A camera pod on a robot's hand has two plastic shells, closed over a metal frame. One seal must keep out dust and splashes (IP54). Datum: the hand's axis; heights from the underside of the frame's deck.

- Deck: 5 mm thick, a superellipse (exponent 3.64) of 52 × 71.5 mm, centred 74.75 mm out.
- Shell mouths: the same shape, 53.9 × 73.4 mm, meeting at height 3. Inside them, a ledge at height 0 and one at 5.2 reach to within 0.2 mm of the deck's outline.
- Neck: 24 mm wide, height 0 to 37, from the hand's body (radius 42.7) and on over the deck to 60 mm from the axis. Its corners with the deck's edge are rounded by 5.5 mm.
- The shells leave a window round the neck, from height −1.2 to 38.2. It is 31.4 mm wide at the bottom, 32 at height 3 and 29 at the top.
- Round the window the shells' walls reach 49 mm from the axis below height 3, and 52 mm above.
- Fitted by hand, and refitted after repairs.
- 1000 a year.

Two leaks meet here, the shells' seam and the window round the neck, so a single moulding with a band and a collar closes both without a joint between them. Silicone is soft enough to stretch over the deck by hand, and again after a repair.

The gap between deck and shell is 0.95 mm. The band is 0.7 mm thick and has two ribs, at heights 1.5 and 4, one for each shell and both running into the collar. At the ribs it is 1.2 mm thick, so it is squeezed there by 0.25 mm, or 21 %. Their flanks slope over 0.6 mm, to let each shell slide on.

A band 1.2 mm thick all over, with only its edges sloped, would be too full. Rubber changes its shape but not its volume, and that band's section is 5.8 mm², while deck, shells and ledges leave it 0.95 × 5.2 = 4.9 mm². It would force the shells' lips outward. The ribs are 0.5 mm high, 1.4 mm wide at the root and 0.2 mm at the crest, or 0.4 mm² each. With them the thin band's section is 0.7 × 5 + 2 × 0.4 = 4.3 mm², which leaves the squeezed rubber 0.6 mm² to move into.

The collar fills the space round the neck. It is 0.55 mm oversize on each side and 0.3 mm above and below. Because the window narrows away from the seam, each shell wedges onto it while closing. Toward the hand it is 0.3 mm too long and presses on the round body.

The collar reaches 49.3 mm out below the seam and 52.5 mm above, just past the walls.

The part in build123d (millimetres):

```python
"""Pod gasket. A band round the deck, on which both shells' lips seal, and a collar round the neck, which seals their window and presses on the end body (the hand's round body).
Z is the hand's axis; the deck's underside, the brief's height 0, lies at z = -44."""

import math
from types import SimpleNamespace as Sizes
from build123d import *

END_R = 42.7
END_SCREWS = 36.7
POD_X = 75
POD_SEAM = -41
POD_BOTTOM = -106
POD_LOWER = [(POD_SEAM, 46.5, 103, 38), (-62, 47, 102.5, 37.5), (-84, 48, 101.6, 36.6), (POD_BOTTOM, 49.5, 100, 35)]  # z, from x, to x, half width
NECK_WIDTH = 24
NECK_TOP = -7
NECK_END = 60
POD_DECK = -44
DECK_T = 5
POD_LIP = 1.3
POD_BAND = Sizes(thickness=1.2, squeeze=0.25, lead=0.6, ribs=(1.5, 4), rib_height=0.5, rib_crest=0.2)  # the gasket round the deck: thickness at its ribs, slope of their flanks, their heights above the deck's underside
COLLAR = Sizes(halves=(15.7, 16, 14.5), over=1.2, squeeze=(0.55, 0.3), ends=(49.3, 52.5))  # the gasket round the neck: half widths of the shells' window below, at the seam and above
UP = (Align.CENTER, Align.CENTER, Align.MIN)


def polar(r, angle):
    return r * math.cos(math.radians(angle)), r * math.sin(math.radians(angle))


def spaced(count, start=0.0):
    return [start + 360 * n / count for n in range(count)]


def pod_outline(row, inset=0.0):
    """A full oval: flat flanks and well rounded corners."""
    z, x0, x1, half = row
    full = lambda v: math.copysign(abs(v) ** 0.55, v)
    points = [Vector((x0 + x1) / 2 + ((x1 - x0) / 2 - inset) * full(c), (half - inset) * full(s), z) for c, s in (polar(1, a) for a in spaced(24, 187.5))]
    return Wire(Edge.make_spline(points, periodic=True, parameters=list(range(25))))


def neck_window(wider=0.0, higher=0.0, end=COLLAR.ends[1] + 0.2):
    """The opening that the two shells leave round the neck. It tapers away from their seam, so that each shell wedges onto the gasket's collar."""
    heights = POD_DECK - COLLAR.over - higher, POD_SEAM, NECK_TOP + COLLAR.over + higher
    side = [(half + wider, z) for half, z in zip(COLLAR.halves, heights)]
    with BuildPart() as window:
        with BuildSketch(Plane.YZ.offset(end)) as outline:
            Polygon(*side, *((-y, z) for y, z in side[::-1]), align=None)
            fillet(outline.vertices().group_by(Axis.Y)[-1], 2)
            fillet(outline.vertices().group_by(Axis.Y)[0], 1)
        extrude(amount=END_SCREWS - end)
    return window.part


def deck_rim(z, inset):
    """The pod's outline at its seam, in sixteen arcs."""
    rim = pod_outline((z, *POD_LOWER[0][1:]), inset).positions([(n + 1) % 32 / 32 for n in range(33)])
    return Wire([Edge.make_three_point_arc(*rim[n:n + 3]) for n in range(0, 32, 2)])


def pod_frame_outline():
    """The deck, which carries the camera and both shells, and the neck that sits on the end body."""
    with BuildSketch() as outline:
        make_face(deck_rim(0, POD_LIP + POD_BAND.thickness - POD_BAND.squeeze).edges())
        with Locations((END_R + 4, 0)):
            Rectangle(20, NECK_WIDTH)
        fillet(outline.vertices().filter_by(lambda v: END_R < v.X < NECK_END and math.isclose(abs(v.Y), NECK_WIDTH / 2, abs_tol=0.001)), 5.5)
        Circle(END_R, mode=Mode.SUBTRACT)
    return outline.sketch


def pod_gasket_body():
    top, crest = POD_DECK + DECK_T, POD_LIP - POD_BAND.squeeze
    skin, half = crest + POD_BAND.rib_height, POD_BAND.rib_crest / 2
    ribs = [(POD_DECK + height + z, inset) for height in POD_BAND.ribs  # one for each shell; the room beside them takes the squeezed rubber
            for z, inset in ((-half - POD_BAND.lead, skin), (-half, crest), (half, crest), (half + POD_BAND.lead, skin))]
    rows = [(POD_DECK, skin), *ribs, (top, skin)]
    with BuildPart() as body:
        add(neck_window(*COLLAR.squeeze, COLLAR.ends[1]))
        with Locations((COLLAR.ends[0], 0, POD_SEAM)):
            Box(POD_X, POD_X, POD_X, align=(Align.MIN, Align.CENTER, Align.MAX), mode=Mode.SUBTRACT)
        Cylinder(END_R - COLLAR.squeeze[1], -2 * POD_BOTTOM, mode=Mode.SUBTRACT)
        add(Solid.make_loft([deck_rim(*row) for row in rows], True))
    return body.part


with BuildPart() as gasket:
    add(pod_gasket_body())
    extrude(Pos(0, 0, POD_DECK) * pod_frame_outline(), DECK_T, mode=Mode.SUBTRACT)
    with Locations((0, 0, POD_DECK)):
        Box(2 * NECK_END, NECK_WIDTH, NECK_TOP - POD_DECK, align=UP, mode=Mode.SUBTRACT)

result = gasket.part
```
